- Last pinion of a servo: it drives the output gear and bears the highest tooth load in the train.
- Output gear: 33 teeth, module 0.5, 25 degrees, shifted in 0.35 module, axis 11 mm away.
- Heights from this part's lower end: output teeth 0 to 5.9; a hardened 3 mm thick wheel that must turn with it, 6.2 to 9.2; fixed or turning faces at -0.05 and 9.25.
- It runs on a fixed, ground pin of 2.48 mm.
- Tooth load 812 N along the pitch circle in a short stall, a quarter for good, both ways; 2.2 N m comes in from the wheel.
- The shop can't grind bores under 3 mm.
- Greased. Needed: 1,500 a year.

Eleven teeth of module 0.5 give the 3:1 step at 11 mm centres. Shifted out by 0.35 module they have a root circle of 4.6 mm, which leaves a rim of 1.05 mm round the pin. The tips are cropped by 0.1 module, so that their lands are wide enough to take a hard case.

I turn it from 16MnCr5 and hob it from end to end, as nothing stands in the hob's way. Over the 3 mm that enter the wheel, the tips are then turned down to 6.1 mm with a 0.2 chamfer. That stub is kept out of the case-hardening: its teeth can give a little when pressed into the hard wheel, and they carry the torque.

The 2.5 mm bore is too small to grind here, so it is reamed before hardening, 0.02 over the pin. At 9.2 mm long, the piece has 0.05 mm free at each end.

CAD program (FreeCAD, mm):

```python
"""Third pinion, drawn upside down: z = 0 is the chamfered end of the stub, which is at 9.2 in the brief's heights."""

import math
import FreeCAD as App
import Part
from FreeCAD import Vector


class Gear:
    """Involute spur teeth. A pinion's tips are cropped by so many modules, to leave a land that can take a case; inside its wheel they are turned down to the stub."""

    def __init__(self, module, teeth, shift, crop=0, stub_d=0, pressure=20, backlash=0.015):
        self.module = module
        self.teeth = teeth
        self.shift = shift
        self.crop = crop
        self.stub_d = stub_d
        self.pressure = pressure
        self.backlash = backlash

    @property
    def pitch_d(self):
        return self.module * self.teeth

    @property
    def tip_d(self):
        return self.pitch_d + 2 * self.module * (1 + self.shift - self.crop)

    @property
    def root_d(self):
        return self.pitch_d - 2 * self.module * (1.25 - self.shift)


SMALL_LEAD_IN = 0.2
HEAVY = {"pressure": 25, "backlash": 0.007}  # the last two meshes bear the most, and with their pins give most of the output's play
THIRD_PINION = Gear(0.5, 11, 0.35, crop=0.1, stub_d=6.1, **HEAVY)
END_FLOAT = 0.05
WHEEL_GAP = 0.3
DECK_Z = 25.4
THRUST_H = 0.15
FIRST_FACE, SECOND_FACE, THIRD_FACE, OUTPUT_FACE = 0.9, 1.7, 3, 5.9
THRUST_Z = DECK_Z + THRUST_H
FIRST_Z = THRUST_Z + END_FLOAT
SECOND_Z = FIRST_Z + FIRST_FACE + WHEEL_GAP
OUTPUT_Z = SECOND_Z + SECOND_FACE + WHEEL_GAP
THIRD_Z = OUTPUT_Z + OUTPUT_FACE + WHEEL_GAP
TRAIN_TOP = THIRD_Z + THIRD_FACE
THIRD_PINION_L = TRAIN_TOP - OUTPUT_Z
CENTRE_BORE = 2.5


def teeth(gear):
    """A gear's outline with a tooth on +X."""
    angle = math.radians(gear.pressure)
    base = gear.pitch_d / 2 * math.cos(angle)
    root, tip = gear.root_d / 2, gear.tip_d / 2
    thickness = gear.module * (math.pi / 2 + 2 * gear.shift * math.tan(angle)) - gear.backlash
    heel, pitch = root + 0.3 * gear.module, 2 * math.pi / gear.teeth
    foot = max(base, heel)

    def half(r):
        roll = math.acos(base / max(r, base))
        return thickness / gear.pitch_d + math.tan(angle) - angle - math.tan(roll) + roll

    def point(r, turn):
        return Vector(r * math.cos(turn), r * math.sin(turn), 0)

    # in order round the tooth: up one flank, over the tip, down the other flank and through the root
    tooth = []
    if foot > heel:
        tooth.append(Part.LineSegment(*[point(r, -half(foot)) for r in (heel, foot)]).toShape())
    tooth.append(Part.Arc(*[point(r, -half(r)) for r in (foot, (foot + tip) / 2, tip)]).toShape())
    tooth.append(Part.Arc(*[point(tip, side * half(tip)) for side in (-1, 0, 1)]).toShape())
    tooth.append(Part.Arc(*[point(r, half(r)) for r in (tip, (foot + tip) / 2, foot)]).toShape())
    if foot > heel:
        tooth.append(Part.LineSegment(*[point(r, half(foot)) for r in (foot, heel)]).toShape())
    tooth.append(Part.Arc(point(heel, half(foot)), point(root, pitch / 2), point(heel, pitch - half(foot))).toShape())

    edges = [edge.rotated(Vector(0, 0, 0), Vector(0, 0, 1), 360 * i / gear.teeth) for i in range(gear.teeth) for edge in tooth]
    return Part.Face(Part.Wire(edges))


gear = THIRD_PINION
length = THIRD_PINION_L
bore = CENTRE_BORE
stub = THIRD_FACE

r, past = gear.stub_d / 2, gear.tip_d
piece = teeth(gear).extrude(Vector(0, 0, length))

# drawn on -X, so that the seam of the turned faces falls in a gap between teeth
profile = [(r - SMALL_LEAD_IN, 0), (past, 0), (past, stub), (r, stub), (r, SMALL_LEAD_IN), (r - SMALL_LEAD_IN, 0)]
turned = Part.Face(Part.makePolygon([Vector(-x, 0, z) for x, z in profile]))
piece = piece.cut(turned.revolve(Vector(0, 0, 0), Vector(0, 0, 1), 360))
piece = piece.cut(Part.makeCylinder(bore / 2, length + 2, Vector(0, 0, -1)))

result = piece
Part.show(result)
```
